An air conduit, 25 mm across, passes the foot of a robot arm that rides on a lifting column. It needs a holder on the foot's side. Heights are from the foot's underside; other sizes are from the column's axis.

The column's face lies 110 mm out, and the column's corners are rounded to 12 mm. The foot's edge is cut back there to 105 mm, forward of x = -10 mm. It has two M5 threads at x = -80 and -40 mm, 12.5 mm up. The conduit runs along x, 128 mm out and 41 mm up.

With the lift down, the foot's underside stops 4 mm above a fixed plate. Whatever stands out past the column's face must keep at least 25 mm above that plate, so that no finger is crushed. The conduit tugs lightly as the arm turns. 100 a year.

Finger room shapes this holder. Below the conduit, everything has to stay within the column's outline: a flange 5 mm thick fills the cut in the foot, flush with the column's face, and its two M5 screws are countersunk. The flange starts at x = -98 mm, where the rounding of the column's corner ends. From x = -104 mm it would stand 1.4 mm past the rounded corner, and its lower end is only 8.5 mm above the plate.

Only the eye stands out. It has a 25.6 mm bore and a 3.7 mm wall, so its lowest point is 41 - 16.5 = 24.5 mm above the foot's underside. With the 4 mm below the foot, 28.5 mm remain over the plate.

The flange rises past the foot's edge and carries the eye on a solid bridge. The eye is 95 mm long. It guides the conduit straight along the foot, so the bend starts beyond it. Sintered, the bore can come out 0.3 mm small, and at 25.3 mm it still leaves the conduit 0.3 mm of play. A 25 mm bore would have none, and the conduit could jam on its way through. The screws sit below the eye, where a key reaches them.

I sinter it in PA12: flange, bridge and eye come out as one piece, and 100 a year don't pay for a mould.

The part in CadQuery (millimetres):

```python
"""Foot clamp. z = 0 on the floor, and the foot's underside lies at ARM_Z; x = y = 0 on the column's axis, with the conduit on the -y side.
Flange and screws stand out no further than the column's face; what stands out over the fixed plate keeps a finger's room above it."""

import cadquery as cq

COLUMN = 220
COLUMN_R = 12
ARM_Z = 1297
ARM_FOOT_T = 25
CONDUIT_D = 25
CONDUIT_PLAY = 0.6  # on the diameter; sintering can take half of it
FOOT_CLAMP_X, FOOT_CLAMP_SCREWS, FOOT_CLAMP_Y, CONDUIT_Z = (-115, -20), (-80, -40), -128, 1338
FOOT_CLAMP_T = 5
FOOT_NOTCH_Y = FOOT_CLAMP_T - COLUMN / 2
FOOT_SIDE_Z = ARM_Z + ARM_FOOT_T / 2
CLEAR = {3: 3.4, 4: 4.5, 5: 5.5, 6: 6.6, 8: 9, 10: 11, 12: 13.5, 14: 15.5}


(x0, x1), face = FOOT_CLAMP_X, -COLUMN / 2
conduit = cq.Workplane("YZ", origin=(x0, FOOT_CLAMP_Y, CONDUIT_Z))

# Flange and bridge start where the rounding of the column's corner ends
clamp = (
    cq.Workplane("YZ", origin=(face + COLUMN_R, 0, 0))
    .polyline([
        (FOOT_CLAMP_Y, CONDUIT_Z - CONDUIT_D / 2),
        (face, CONDUIT_Z - CONDUIT_D / 2),
        (face, FOOT_SIDE_Z - 8),
        (FOOT_NOTCH_Y, FOOT_SIDE_Z - 8),
        (FOOT_NOTCH_Y, CONDUIT_Z + 8),
        (FOOT_CLAMP_Y, CONDUIT_Z + 8),
    ])
    .close()
    .extrude(x1 - face - COLUMN_R)
    .union(conduit.circle(CONDUIT_D / 2 + 4).extrude(x1 - x0))
    .cut(conduit.circle((CONDUIT_D + CONDUIT_PLAY) / 2).extrude(x1 - x0))
)
clamp = (
    clamp.copyWorkplane(cq.Workplane("XZ", origin=(0, face, FOOT_SIDE_Z)))
    .pushPoints([(x, 0) for x in FOOT_CLAMP_SCREWS])
    .cskHole(CLEAR[5], 2 * 1.12 * 5, 90)
)

result = clamp
```
